The camera in a swallowable capsule needs a mount that carries its lens over the image sensor. All heights are from the face of the circuit board, on the optical axis.

- Sensor: 1 × 1 mm, 0.7 mm high, soldered to the board; the mount must centre on it.
- Lens: 2 mm in diameter, 1 mm long at its rim with a 0.2 mm crown; its rear face sits nominally at 1.0 mm. It must slide 0.2 mm each way for focus, then be bonded, and never touch the sensor.
- Lens view: 120 degrees in air, unobstructed.
- Window: its inner face is at 2.6 mm and rests on the mount.
- A light ring with a 3.2 mm bore surrounds the mount. Lamp light must not reach the lens from the side.
- Dry, 37 °C.
- 20 a year.

Turned black ABS is opaque, and one chucking puts both bores in line, which is what centres the lens on the sensor.

The bush is 3 mm across, 0.1 mm clear of the light ring all round, and 2.6 mm long, so its rim carries the window and closes the light path there. The lower bore is 1.5 mm. The sensor's diagonal is 1.41 mm, so its four corners do the centring.

The lens seat is 2.05 mm across and 1.8 mm deep, which leaves a ledge at 0.8 mm. The lens can come down 0.2 mm to that ledge and is then still 0.1 mm above the sensor. The wall round the seat is 0.47 mm.

The crown lies 0.4 mm below the rim. At 60 degrees the view has spread 0.7 mm there, inside the seat's 1.02 mm; at the lowest focus it is 1.04 mm and grazes the rim. The rim's outer edge has a 0.1 mm chamfer.

The model, in CadQuery:

```python
"""Lens holder. Its bore centres it on the sensor's corners, and its black rim stops the window and parts the lamps from the lens."""

import cadquery as cq

PLAY = 0.05
WINDOW_T = 2.5
CAMERA_X = 5.1
HOLDER_D, HOLDER_BORE, HOLDER_CHAMFER = 3, 1.5, 0.1
HOLDER_LENGTH = CAMERA_X - WINDOW_T
LENS_D = 2
LENS_SEAT_DEPTH = 1.8

holder = (
    cq.Workplane("XY")
    .circle(HOLDER_D / 2)
    .extrude(HOLDER_LENGTH)
    .faces(">Z")
    .edges()
    .chamfer(HOLDER_CHAMFER)
    .faces(">Z")
    .workplane(origin=(0, 0, HOLDER_LENGTH))
    .cboreHole(HOLDER_BORE, LENS_D + PLAY, LENS_SEAT_DEPTH)
)

result = holder
```
